In room light this panel on a toy's belly should look like a mirror; when a lamp behind it lights, a printed picture must show through. It lies in a frame whose rounded-square inside is 81 mm across, behind a lip with an opening of 73.7 mm, and the film and a lamp housing press on it from behind. From the centre, and anticlockwise from the right as seen from the front, it must clear a 20 mm tube in the middle, four 5 mm posts at x = ±35.9 and y = ±20.7 mm, and three ribs 1.6 mm wide at 75, 180 and 300 degrees, which reach in to radii of 38.7, 38.1 and 39.5 mm. Toddlers will hit it, so it may not splinter; 30,000 a year.

Half-silvered polycarbonate sheet does both optical jobs and doesn't splinter as glass would. The sheet comes coated and the part is flat, so a steel-rule die cuts it in one stroke; a moulded panel would still need coating.

It is 1 mm thick, and the housing behind supports it. The outline is 80.2 mm across, 0.4 mm clear of the frame on each side, and the lip covers about 3 mm of its edge. The centre hole is 20.4 mm.

Round notches of 5.3 mm clear the posts, and three of 3.6 mm clear the ribs. All stay behind the lip, so none shows from the front. Because the ribs stand at uneven angles, the panel drops in only one way, which also keeps the coated side where it belongs.

CAD program (CadQuery, mm):

```python
"""Mirror."""

import math
import cadquery as cq

WALL = 2
SIDES = (-1, 1)
SMALL_BOSS = 4.6
BELLY_Z = 52.5
FRAME_HALF = 42.5
FRAME_FULLNESS = 2.3
MIRROR_T = 1
MIRROR_HALF = FRAME_HALF - WALL - 0.4
FRAME_SCREW_HALF, FRAME_SCREW_ANGLE = 40, 30
BELLY_KEYS = (75, 180, 300)
BELLY_KEY_HALF = 38.3
KEY_NOTCH_R = 1.8
GUIDE_D = 20
PANE_HOLE_D = GUIDE_D + 0.4


def oval(half_w, half_h, fullness, turn):
    """The point of a superellipse in the direction turn."""
    c, s = math.cos(turn), math.sin(turn)
    r = (abs(c) ** fullness + abs(s) ** fullness) ** (-1 / fullness)
    return half_w * r * c, half_h * r * s


FRAME_SCREW_X, FRAME_SCREW_Z = oval(FRAME_SCREW_HALF, FRAME_SCREW_HALF, FRAME_FULLNESS, math.radians(FRAME_SCREW_ANGLE))
FRAME_SCREWS = [(s * FRAME_SCREW_X, BELLY_Z + t * FRAME_SCREW_Z) for s in SIDES for t in SIDES]
thickness = MIRROR_T

outline = [oval(MIRROR_HALF, MIRROR_HALF, FRAME_FULLNESS, math.radians(a)) for a in range(0, 360, 10)]
notch_half = BELLY_KEY_HALF + KEY_NOTCH_R - 0.6

sheet = (
    cq.Workplane("XY")
    .spline(outline, periodic=True, parameters=list(range(len(outline) + 1)), makeWire=True)
    .extrude(thickness)
    .faces(">Z")
    .workplane(origin=(0, 0, 0))
    .pushPoints([(x, z - BELLY_Z) for x, z in FRAME_SCREWS])
    .hole(SMALL_BOSS + 2 * 0.35)
    .pushPoints([oval(notch_half, notch_half, FRAME_FULLNESS, math.radians(a)) for a in BELLY_KEYS])
    .hole(2 * KEY_NOTCH_R)
    .pushPoints([(0, 0)])
    .hole(PANE_HOLE_D)
)

result = sheet
```
